Under the 3 mm steel roof of a lifting arm, this part gives hold to a jack and to the carrier from which the arm hangs. From the jack's axis, along and across the arm, the carrier's M6 screws come down at (-223, ±50) and (-39, ±62), and its 8 mm dowels at (-223, -30) and (-39, 42). The jack's top face must lie 9 mm below the roof's outer face; its ram is 36 mm, and four M5 screws on a 51 mm circle, at 45 degrees to the arm, hold it from above through a 76 mm hole in the roof, pulled down by up to 1,400 N. Its lift pad comes down to 2 mm below the roof's outer face. A cable gland's nut needs 37 mm round (-227, 0). The arm is 158 mm wide inside, and a wall stands 71 mm behind the jack. Sideways travel twists the arm against its carrier with 400 N m. Four a year.

Three millimetres of roof cannot hold an M6 thread or a loaded dowel. The jack's level leaves 6 mm below it, so the doubler is a 6 mm S235 plate, which welds to the roof. That gives M6 one diameter of thread.

The dowels are 198 mm apart, so 400 N m puts about 2,000 N on each: 42 MPa on 8 x 6 mm. One hole is round. The other is a short slot that points at the first, so it takes the twist but forgives an error in spacing.

The outline, 302 x 140 mm, is laser-cut and ends at the wall. Threads, dowel holes and slot are milled in one set-up, since their positions decide how the arm hangs. The jack's screws are countersunk. A window of 135 x 100 mm saves about 0.6 kg, and the gland's room opens the front edge.

The part in build123d (millimetres):

```python
"""Beam doubler, as it lies in the arm: the jack's axis is at x = 388, y = 0, and the roof's outer face at z = 175."""

from build123d import *

BEAM_T = 3
BEAM_GAP = 3
OUTER_Z = (20, 175)
INNER_Z = (OUTER_Z[0] + BEAM_T + BEAM_GAP, OUTER_Z[1] - BEAM_T - BEAM_GAP)
ROOF_Z = INNER_Z[1] - BEAM_T
DOUBLER_X, DOUBLER_HALF, DOUBLER_T, DOUBLER_WINDOW = 157, 70, BEAM_T + BEAM_GAP, (195, 330, 50)
WALL_X = 459
ARM_CABLE_X = 161
GLAND_ROOM = 37
FRONT_JACK_X = 388
BARREL_PCD = 51
RAM_D = 36
CARRIER_SCREWS, CARRIER_DOWELS = [(x, s * y) for x, y in ((165, 50), (349, 62)) for s in (-1, 1)], [(165, -30), (349, 42)]
CLEAR = {3: 3.4, 4: 4.5, 5: 5.5, 6: 6.6, 8: 9}
SLIP = 0.04
DOWEL_FLOAT = 0.5  # each way, in the slot for the second dowel of a pair
X = Vector(1, 0, 0)
Z = Vector(0, 0, 1)
BELOW = (Align.CENTER, Align.CENTER, Align.MAX)
SIDES = (-1, 1)


def outline(*corners):
    """A face through (x, y) corners; a third number rounds that corner."""
    with BuildSketch() as sketch:
        Polygon(*[c[:2] for c in corners], align=None)
        for x, y, radius in [c for c in corners if len(c) == 3 and c[2]]:
            fillet(sketch.vertices().sort_by_distance((x, y, 0))[0], radius)
    return sketch.sketch


def window(x0, x1, y0, y1, radius=0):
    return outline((x0, y0, radius), (x1, y0, radius), (x1, y1, radius), (x0, y1, radius))


def slab(face, start, end, plane=Plane.XY, mode=Mode.ADD):
    extrude(plane.offset(start) * face, end - start, dir=plane.z_dir, mode=mode)


def facing(spot, way):
    return Location(Plane(spot, z_dir=way))


def circle(diameter, z, count=4, start=45, x=0):
    return [Vector(x, 0, z) + X.rotate(Axis.Z, start + 360 * k / count) * diameter / 2 for k in range(count)]


def level(spots, z):
    return [Vector(*tuple(p)[:2], z) for p in spots]


def drill(spots, out, diameter, depth):
    """Holes that enter at the spots of a face whose normal is out."""
    with Locations(*[facing(p, out) for p in spots]):
        Cylinder(diameter / 2, depth, align=BELOW, mode=Mode.SUBTRACT)


def dowel_slot(spots, z):
    """Centres of the ends of the slot for a pair's second dowel; it points at the first."""
    first, second = level(spots, z)
    return [second + (second - first).normalized() * s * DOWEL_FLOAT for s in SIDES]


def dowel_holes(spots, diameter, z0, z1):
    """A round hole and a slot, which go onto two dowels that are pressed into another piece."""
    drill(level(spots[:1], z1), Z, diameter, z1 - z0)
    with BuildSketch() as sketch:
        SlotCenterPoint(spots[1], dowel_slot(spots, 0)[1], diameter + SLIP)
    slab(sketch.sketch, z0, z1, mode=Mode.SUBTRACT)


def cone(spots, out, mouth, depth):
    with Locations(*[facing(p, out) for p in spots]):
        Cone(mouth / 2 - depth, mouth / 2, depth, align=BELOW, mode=Mode.SUBTRACT)


def countersink(spots, out, size, depth):
    """For ISO 10642 heads."""
    drill(spots, out, CLEAR[size], depth)
    cone(spots, out, 2.24 * size, (2.24 * size - CLEAR[size]) / 2)


top, (start, end, half) = ROOF_Z + DOUBLER_T, DOUBLER_WINDOW
with BuildPart() as doubler:
    slab(window(DOUBLER_X, WALL_X, -DOUBLER_HALF, DOUBLER_HALF, 6), ROOF_Z, top)
    slab(window(start, end, -half, half, 15), ROOF_Z, top, mode=Mode.SUBTRACT)
    drill([(ARM_CABLE_X, 0, top)], Z, GLAND_ROOM, DOUBLER_T)
    drill([(FRONT_JACK_X, 0, top)], Z, RAM_D + 1, DOUBLER_T)
    countersink(circle(BARREL_PCD, top, x=FRONT_JACK_X), Z, 5, DOUBLER_T)
    drill(level(CARRIER_SCREWS, top), Z, 6, DOUBLER_T)
    dowel_holes(CARRIER_DOWELS, 8, ROOF_Z, top)

result = doubler.part
```
